Cables rise through the hollow turning axis of a robot and are gripped by a clamp above it. The clamp needs a support that turns with the deck.

Datum: the axis, and the floor of a recess in the deck. The recess is 60.6 mm wide and 3 deep, and runs from 30 to 108.3 mm out from the axis, with outer corners of radius 8.3. Two M8 threads lie 94 out and 16 to each side. The clamp's steel back plate, 88 wide, 30 high and 3 thick, is to be welded on with its back 36 mm from the axis and its centre 317 up. A fixed tube, 110 mm across, stands on the axis and ends 7 mm up; nothing may touch it.

Allow 100 N sideways at the clamp, besides 2 N m of twist from the cables. One per robot, 500 a year.

The clamp's back is 36 mm from the axis, but the tube's wall is at 55. A straight upright would run into the tube. So the strip rises from outside it, leans in by 20 mm, and goes vertical again below the clamp. At the tube's rim about 3 mm remain.

It is one piece of 8 mm S235, laser-cut and bent with an inside radius of 10. The root is loaded most: 100 N x 317 mm on 60 x 8² / 6 = 640 mm³ gives 50 MPa, against a yield of 235.

The strip is 60 wide, so the recess holds it square with 0.3 a side and takes the twist; the two screws, in 9 mm holes, only clamp it down. The head widens to 96 and is 44 high, which leaves 7 mm above and below the back plate for its welds. It is painted after welding.

The part in build123d (millimetres):

```python
"""Upper clamp bracket."""

import math
from collections import namedtuple
from build123d import *

LEAD = 0.8
PITCH = {3: 0.5, 4: 0.7, 5: 0.8, 6: 1, 8: 1.25, 10: 1.5, 12: 1.75, 16: 2, 20: 2.5, 24: 3}
CLEAR = {3: 3.4, 4: 4.5, 5: 5.5, 6: 6.6, 8: 9, 10: 11, 12: 13.5, 16: 17.5, 24: 26}
DRILL_POINT = 140
Reducer = namedtuple("Reducer", "flange flange_t spigot deep case_pcd case_m case_n race carrier bearing_w disc_w seal_w "
                                "out_pcd out_m out_step bore pins pin_pcd pin_d throw cam module sun planet planet_w torque kg")
REDUCERS = {
    "A1": Reducer(flange=476, flange_t=25, spigot=390, deep=69, case_pcd=430, case_m=12, case_n=18, race=360, carrier=316, bearing_w=28, disc_w=24, seal_w=12,
                  out_pcd=276, out_m=16, out_step=15, bore=112, pins=60, pin_pcd=344, pin_d=10, throw=2, cam=40, module=2, sun=75, planet=48, planet_w=16, torque=3900, kg=100),
    "A2": Reducer(flange=372, flange_t=22, spigot=316, deep=75, case_pcd=344, case_m=12, case_n=18, race=288, carrier=246, bearing_w=24, disc_w=23, seal_w=10,
                  out_pcd=206, out_m=16, out_step=30, bore=40, pins=52, pin_pcd=274, pin_d=9, throw=1.8, cam=46, module=1.5, sun=18, planet=84, planet_w=15, torque=5400, kg=66),
    "A3": Reducer(flange=325, flange_t=22, spigot=278, deep=66, case_pcd=302, case_m=12, case_n=16, race=250, carrier=216, bearing_w=22, disc_w=21, seal_w=10,
                  out_pcd=158, out_m=16, out_step=20, bore=34, pins=52, pin_pcd=237, pin_d=8, throw=1.6, cam=40, module=1.25, sun=20, planet=88, planet_w=14, torque=4900, kg=50),
    "A5": Reducer(flange=221, flange_t=14, spigot=185, deep=38, case_pcd=203, case_m=8, case_n=12, race=160, carrier=136, bearing_w=12, disc_w=12, seal_w=7,
                  out_pcd=108, out_m=10, out_step=30, bore=28, pins=40, pin_pcd=151, pin_d=6, throw=1.2, cam=24, module=1, sun=18, planet=72, planet_w=9, torque=1225, kg=14),
    "A6": Reducer(flange=246, flange_t=16, spigot=208, deep=48, case_pcd=228, case_m=8, case_n=12, race=184, carrier=160, bearing_w=15, disc_w=15, seal_w=7,
                  out_pcd=138, out_m=8, out_step=30, bore=68, pins=52, pin_pcd=176, pin_d=6, throw=1.1, cam=22, module=1.25, sun=66, planet=36, planet_w=10, torque=980, kg=18),
}
R1, R2, R3, R5, R6 = REDUCERS.values()
CARRIER_PROUD = 6
BASE_WEB = 36
RIM_LOW = 280
DECK = 446
TWIST_FROM = 125
TWIST_LONG = 620
CLAMP = (86, 30, 66)
CLAMP_PLATE = (88, 30, 3)
STAY_W, STAY_T, STAY_BEND, STAY_CORNER, STAY_HEAD = 60, 8, 10, 8, (96, 44)  # the clamps' brackets
STAY_TOE, STAY_ROOT, STAY_NECK, STAY_SCREWS = 108, 60, 20, [(16, 94), (-16, 94)]
STAY_SUNK = 3
UP = (Align.CENTER, Align.CENTER, Align.MIN)
Side = namedtuple("Side", "name plane cuts")
Seat = namedtuple("Seat", "name d floor top cored spots fit broken", defaults=(0, ((0, 0),), False, False))  # a round face or bore; a fit or a broken mouth has a lead-in
Pad = namedtuple("Pad", "name size floor top spots", defaults=(((0, 0),),))  # an open flat face
Pocket = namedtuple("Pocket", "name size floor top at")  # a shallow recess with a lead-in; size: length, width, corner radius
Holes = namedtuple("Holes", "name kind d top depth spots fine point", defaults=(None, DRILL_POINT))  # kind: drill, ream or tap; fine: a pitch that isn't the coarse one


def lathed(profile):
    """The solid that a closed (radius, z) outline sweeps about z."""
    with BuildPart() as part:
        with BuildSketch(Plane.XZ):
            with BuildLine():
                Polyline(*profile, close=True)
            make_face()
        revolve(axis=Axis.Z)
    return part.part


def revolved(profile, spots=((0, 0),), plane=Plane.XY, mode=Mode.ADD):
    shape = lathed(profile)
    add([plane.location * Pos(x, y) * shape for x, y in spots], mode=mode)


def rounded_rectangle(length, width, radius):
    with BuildSketch() as sketch:
        RectangleRounded(length, width, radius)
    return sketch.face()


def rounded_polygon(corners, radius=0):
    with BuildSketch() as sketch:
        with BuildLine():
            Polyline(*corners, close=True)
        make_face()
        if radius:
            fillet(sketch.vertices(), radius)
    return sketch.face()


def prism(face, z0, z1, plane=Plane.XY, mode=Mode.ADD):
    extrude(plane.location * Pos(0, 0, z0) * face, amount=z1 - z0, dir=plane.z_dir, mode=mode)


def pitch_of(holes):
    return holes.fine or PITCH[holes.d]


def drilled(holes):
    """Diameter and full depth of the drill that goes ahead of a tap or reamer."""
    if holes.kind == "tap":
        return round(holes.d - pitch_of(holes) + 0.01, 1), holes.depth + 3 * pitch_of(holes)
    return (holes.d - 0.15, holes.depth + 1) if holes.kind == "ream" else (holes.d, holes.depth)


def machine(sides):
    """Cuts the faces, seats and holes of each side."""
    for _, plane, cuts in sides:
        for cut in cuts:
            if isinstance(cut, Pad):
                with Locations(*[plane.location * Pos(x, y, cut.floor) for x, y in cut.spots]):
                    Box(*cut.size, cut.top - cut.floor + 1, align=UP, mode=Mode.SUBTRACT)
                continue
            if isinstance(cut, Pocket):
                (long, wide, corner), levels = cut.size, ((cut.floor, 0), (cut.top - LEAD, 0), (cut.top, LEAD), (cut.top + 1, LEAD))
                loft([plane.location * Pos(*cut.at, z) * rounded_rectangle(long + 2 * g, wide + 2 * g, corner + g) for z, g in levels], ruled=True, mode=Mode.SUBTRACT)
                continue
            r = cut.d / 2
            if isinstance(cut, Seat):
                mouth = [(r, cut.top - LEAD), (r + LEAD, cut.top), (r + LEAD, cut.top + 1)] if cut.fit or cut.broken else [(r, cut.top + 1)]
                outline = [(0, cut.floor), (r, cut.floor), *mouth, (0, cut.top + 1)]
            else:
                d, depth = drilled(cut)
                full = cut.top - (cut.depth if cut.kind == "tap" else depth)
                step = [(d / 2, full), (r, full)] if cut.kind == "tap" else [(r, full)] * (cut.kind == "ream")
                point = d / 2 / math.tan(math.radians(cut.point / 2))
                outline = [(0, cut.top - depth - point), (d / 2, cut.top - depth), *step, (r, cut.top + 1), (0, cut.top + 1)]
            revolved(outline, cut.spots, plane, Mode.SUBTRACT)


def case_top(r):
    return 2 * r.bearing_w + 2 * r.disc_w + r.seal_w + 5 - r.deep


def out_face(r):
    return case_top(r) + CARRIER_PROUD


BASE_SEAT = RIM_LOW - out_face(R1)


def from_below(z, *cuts):
    return Side("underside", Plane((0, 0, z), x_dir=(1, 0, 0), z_dir=(0, 0, -1)), cuts)


CLAMP_LEVELS = {"Lower": TWIST_FROM - CLAMP[1] / 2, "Upper": TWIST_FROM + TWIST_LONG + CLAMP[1] / 2}
STAY_LEVELS = {"Lower": BASE_SEAT - BASE_WEB + STAY_SUNK, "Upper": DECK - STAY_SUNK}
STAY_FACE = CLAMP[2] / 2 + CLAMP_PLATE[2]
STAY_FOOT = [from_below(0, Holes("screws", "drill", CLEAR[8], 0, STAY_T + 1, [(x, -y) for x, y in STAY_SCREWS]))]


def stay_reach(end):
    return abs(CLAMP_LEVELS[end] - STAY_LEVELS[end])


def stay_line(end):
    """The middle of the strip, as (y, z) from the axis and the foot's underside. The upper one leans in over the tube's mouth."""
    y, z, top = STAY_FACE + STAY_T / 2, STAY_T / 2, stay_reach(end) + STAY_HEAD[1] / 2
    bends = [(STAY_ROOT, z), (y, top - STAY_HEAD[1] - STAY_NECK)] if end == "Upper" else [(y, z)]
    return [(STAY_TOE, z), *bends, (y, top)]


def stay_outline(start, end):
    """A strip with a wider head."""
    half = [(STAY_W / 2, start), (STAY_W / 2, end - STAY_HEAD[1]), (STAY_HEAD[0] / 2, end - STAY_HEAD[1]), (STAY_HEAD[0] / 2, end)]
    return rounded_polygon(half + [(-x, y) for x, y in half[::-1]], STAY_CORNER)


end = "Upper"

line = stay_line(end)
with BuildPart() as bracket:
    with BuildLine(Plane.YZ) as middle:
        FilletPolyline(*line, radius=STAY_BEND + STAY_T / 2)
    with BuildSketch(Plane.XZ.offset(-STAY_TOE)) as strip:
        Rectangle(STAY_HEAD[0], STAY_T, align=(Align.CENTER, Align.MIN))
    sweep(strip.sketch, middle.wire())
    prism(stay_outline(-STAY_W, line[-1][1]), -STAY_TOE - 1, 0, Plane.XZ, Mode.INTERSECT)
    fillet(bracket.edges().filter_by(Axis.Z).group_by(Axis.Y)[-1], STAY_CORNER)
    machine(STAY_FOOT)

result = bracket.part
```
